- Shuts a row of loose balls into the top of a winch handle's turning grip.
- Datum: the grip's top face.
- Pocket: 24.8 mm across and 6 mm deep, in glass-filled PBT. Its floor is a ledge 0.5 mm wide.
- Below the pocket, twelve 4.76 mm balls run on an 18.8 mm pitch circle, centres 8.5 mm below the datum. They must not climb out or be pinched.
- A fixed 14.03 mm steel shaft passes through and must not be touched.
- A washer lies flat on the grip's top face, so nothing may stand proud.
- The washer may press on it with the palm's 250 N. It must stay put from frost to hot sun, wet with salt water.
- 8,000 a year.

Holding in heat and frost decides the material. Moulded in the same glass-filled PBT as the pocket, the ring grows and shrinks with it, and the fit stays the same. It is 24.9 mm across, 0.1 mm tight, which is a strain of 0.4%.

At 6 mm long it stands on the ledge, ends flush and leaves 0.12 mm above the balls. The washer's 250 N on about 30 mm² of ledge is 8 MPa. The 17.5 mm bore clears the shaft by 1.7 mm all round, yet covers the balls from radius 8.75 mm outward, so they cannot pass.

One flat stands 0.6 mm clear of the pocket's wall, which gives the gate's stub room. The lower edge has a 0.15 mm chamfer. That is a small lead-in, so the ring must be started square.

The part in FreeCAD (millimetres):

```python
"""Grip bushing. Of the grip's own plastic, so that the press fit stays the same in sun and frost.
Its origin is in its underside, 6 mm below the grip's top face; Z points up, out of the pocket."""

import FreeCAD as App
import Part
from FreeCAD import Vector

press_fit = 0.1
lead_in = 0.3
bushing_d, bushing_bore, bushing_l = 24.8, 17.5, 6
gate_room = 0.6  # for a gate's stub, between the flat and the pocket's wall
bushing_flat = bushing_d / 2 - gate_room

bushing = Part.makeCylinder((bushing_d + press_fit) / 2, bushing_l)
bottom_edges = [e for e in bushing.Edges if e.BoundBox.ZMax < lead_in]
bushing = bushing.makeChamfer(lead_in / 2, bottom_edges)
bushing = bushing.cut(Part.makeCylinder(bushing_bore / 2, bushing_l))

flat = Part.makeBox(
    bushing_d,
    bushing_d,
    3 * bushing_l,
    Vector(bushing_flat, -bushing_d / 2, -bushing_l),
)

result = bushing.cut(flat)
Part.show(result)
```
